- The stiff corner of a robot's mouth. It joins a soft rubber loop to the servo that turns the corner.
- Datum: servo axis and the front of its horn.
- Horn: holes 8 mm above and below the axis, for 1.6 x 5 mm tapping screws from behind through 2 mm of horn. The centre screw's head stands proud, 3.6 mm across and 1 mm high.
- Rubber loop: 3 mm thick. Its end is 3.1 mm from the axis, toward the middle of the face, and 23 mm high. From there the outer edges spread in flat arcs to a height of 40.6 mm in the middle of the mouth, 72 mm from the end. The opening is 21 mm high there, and narrows in like arcs to a corner 1.9 mm short of the end. It is to be glued over at least 200 mm², and its front should run on level with the pad's.
- Loads: the loop pulls with 1 N and resists turning with 29 N mm; the servo stalls at 130 N mm.
- Seen from the front, red, with no fixings showing.
- Per year: 20, one for each corner.

Rubber can't hold small screws, so the pad takes them and offers the loop a ledge. The ledge is 1.6 mm thick and reaches 10 mm under the loop, following its outline. That gives about 225 mm² of glue in shear, for a pull of 1 N. With 3 mm of rubber on it, the front runs on level with the pad at 4.6 mm.

Beyond the loop's end the pad has its full thickness. The 3.5 mm pilots leave 1.1 mm of closed front. A stall puts 130 / 16 = 8 N on each screw. A 4 mm pocket over the centre screw's head centres the pad on the axis.

Outward it tapers in a smooth curve to a rounded tip, 33 mm from the axis. It is symmetrical about its centre line and serves both corners. Red PLA is printed flat on its back.

The model, in build123d:

```python
"""Lip pad. The stiff end of the lips, drawn on the right. The loop is glued on its ledge, and the horn is screwed to its back.
The origin is in the middle of the mouth, level with the ledge's front: the servo axis is at x = LIP_AXIS_X (75.1), and the horn's front at z = -LIP_LEDGE_T (-1.6)."""

from build123d import *

SIDES = (-1, 1)  # the viewer's left and right
Z = Vector(0, 0, 1)
ON = (Align.CENTER, Align.CENTER, Align.MIN)
STD = dict(length=40.4, width=20, ears=54.5, ear_t=2.5, pitch=49.5, across=10, hole=3.4, up=10, down=26.7, axis=10.1, core=1.3,
           boss=13, boss_h=1.6, gear=10, spline=5.9, teeth=25, spline_h=3.8, screw=3, screw_depth=5)
MICRO = dict(length=22.8, width=11.6, ears=32.3, ear_t=2, pitch=28, across=0, hole=2.2, up=4, down=15, axis=5.8, core=1.1,
             boss=11.2, boss_h=5, gear=5.6, spline=4.8, teeth=21, spline_h=3, screw=2, screw_depth=4)
STD_MID, MICRO_MID = (s["axis"] - s["length"] / 2 for s in (STD, MICRO))
HORN_HOLE_R = 8
HORN_SCREW_D, HORN_SCREW_H = 3.6, 1
FEATURE_T, FEATURE_PILOT, FEATURE_PILOT_DEPTH = 4.6, 1.25, 3.5  # eyes, brows and lip pads take two tapping screws through their horn, from behind
FEATURE_POCKET_D, FEATURE_POCKET_DEPTH = HORN_SCREW_D + 0.4, HORN_SCREW_H + 0.4  # centres them on the head of the horn's own screw
LEAD_IN = 0.3
BRACKET_SHIFT = 11
MOUTH_CRADLE_X = 80.5
MOUTH_X = MOUTH_CRADLE_X - MICRO_MID
LIP_AXIS_X = MOUTH_X - BRACKET_SHIFT
LIPS_T = 3
LIPS_H, LIPS_SEAM = 20.3, (72, 11.5)  # the loop's outer edge: in the middle, and where it meets a pad
LIPS_OPEN_H, LIPS_CORNER, LIPS_CORNER_DEPTH = 10.5, (69.5, 0.8), 0.6  # its inner edge, likewise
LIP_PAD_EDGE = [LIPS_SEAM, (84, 10.7), (97, 8), (105, 3.8), (108, 0)]
LIP_LEDGE_L, LIP_LEDGE_T = 10, FEATURE_T - LIPS_T


def horn_holes(*turns):
    """Where a horn's two holes lie when its arms are turned by each of these angles from y."""
    return [tuple(Vector(0, s * HORN_HOLE_R).rotate(Axis.Z, turn))[:2] for turn in turns for s in SIDES]


def horn_fixing(*turns):
    """What is cut out of a feature whose back lies on a horn at z = 0: a pocket for the centre screw, and pilots for the screws through the arms."""
    with BuildPart() as cut:
        Cylinder(FEATURE_POCKET_D / 2, FEATURE_POCKET_DEPTH, align=ON)
        with Locations(*horn_holes(*turns)):
            Cylinder(FEATURE_PILOT / 2, FEATURE_PILOT_DEPTH, align=ON)
    return cut.part


def lips_outline():
    (seam_x, seam_y), (corner_x, corner_y) = LIPS_SEAM, LIPS_CORNER
    with BuildSketch() as outline:
        with BuildLine():
            for s in SIDES:
                ThreePointArc((-seam_x, s * seam_y), (0, s * LIPS_H), (seam_x, s * seam_y))
                Line((s * seam_x, -seam_y), (s * seam_x, seam_y))
        make_face()
        with BuildLine():
            for s in SIDES:
                ThreePointArc((-corner_x, s * corner_y), (0, s * LIPS_OPEN_H), (corner_x, s * corner_y))
                ThreePointArc((s * corner_x, -corner_y), (s * (corner_x + LIPS_CORNER_DEPTH), 0), (s * corner_x, corner_y))
        make_face(mode=Mode.SUBTRACT)
    return outline.sketch


back = Plane.XY.offset(-LIP_LEDGE_T)
with BuildPart() as pad:
    with BuildSketch(back):
        with BuildLine():
            edge = Spline(*LIP_PAD_EDGE, *[(x, -y) for x, y in LIP_PAD_EDGE[-2::-1]])
            Line(edge @ 1, edge @ 0)
        make_face()
    extrude(amount=LIP_LEDGE_T + LIPS_T, dir=Z)
    chamfer(pad.edges().group_by(Axis.Z)[-1], LEAD_IN)
    with BuildSketch(back):
        add(lips_outline())
        with Locations((LIPS_SEAM[0], 0)):
            Rectangle(LIP_LEDGE_L, 2 * LIPS_H, align=(Align.MAX, Align.CENTER), mode=Mode.INTERSECT)
    extrude(amount=LIP_LEDGE_T, dir=Z)
    with Locations((LIP_AXIS_X, 0, -LIP_LEDGE_T)):
        add(horn_fixing(0), mode=Mode.SUBTRACT)

result = pad.part
```
